Each battery in our pack lies loose in a shallow cradle, and something soft must keep it from rattling and lifting. Take the battery's top as datum; it is 151 x 94 and the battery weighs 2.3 kg. The lid's land is 7.3 above it with the lid closed, 98 x 30, in a bay 98 x 52 between ribs. Those ribs stop the battery if it rises 1.5. The land itself is the tips of eight low ribs, 1.8 wide at a pitch of 4. In one of the four bays the underside of a rack ear's seat takes 3 off one end of the land and stands 1.25 lower than it. The part has to stay on the lid when batteries are changed, every four years or so, and the lid is screwed down by hand, so it can't be stiff. Indoors, dry, slightly warm. There are four in a pack, so 40,000 a year.

Soft foam with an adhesive back suits both the light closing force and the need to stay on the lid. The adhesive touches only the tips of the land's ribs, 8 x 1.8 x 90 or about 1,300 mm², but with the lid off it carries no more than the foam's own gram or two. At 10 mm free thickness it is squeezed by 2.7 mm in the 7.3 mm gap, or 27 %. That leaves some squeeze to take up scatter in the battery and the lid.

The outline is 90 x 30, which covers the land's width and keeps 4 mm off the ribs at each end. In the bay with the ear's seat it clears that seat by only 1 mm, so it must be stuck down in the middle between the ribs. With the pack upside down the battery's 23 N over 2,700 mm² asks for 8.4 kPa, so the foam's grade is to be picked by test near that figure. Harder jolts end on the ribs.

A plain rectangle with 3 mm corners comes off a steel-rule die from stock sheet. The rounded corners are less ready to peel.

CAD program (CadQuery, mm):

```python
"""Pad. Soft foam, stuck to its land in the lid and drawn at its free thickness; the battery squeezes it by 27 %.

z = 0 is the face toward the battery, as drawn 2.7 below the battery's top; the adhesive is on the face z = 10.
"""

import cadquery as cq

PAD = (90, 30)
PAD_T = 10
PAD_R = 3

result = (
    cq.Workplane("XY")
    .rect(*PAD)
    .extrude(PAD_T)
    .edges("|Z")
    .fillet(PAD_R)
)
```
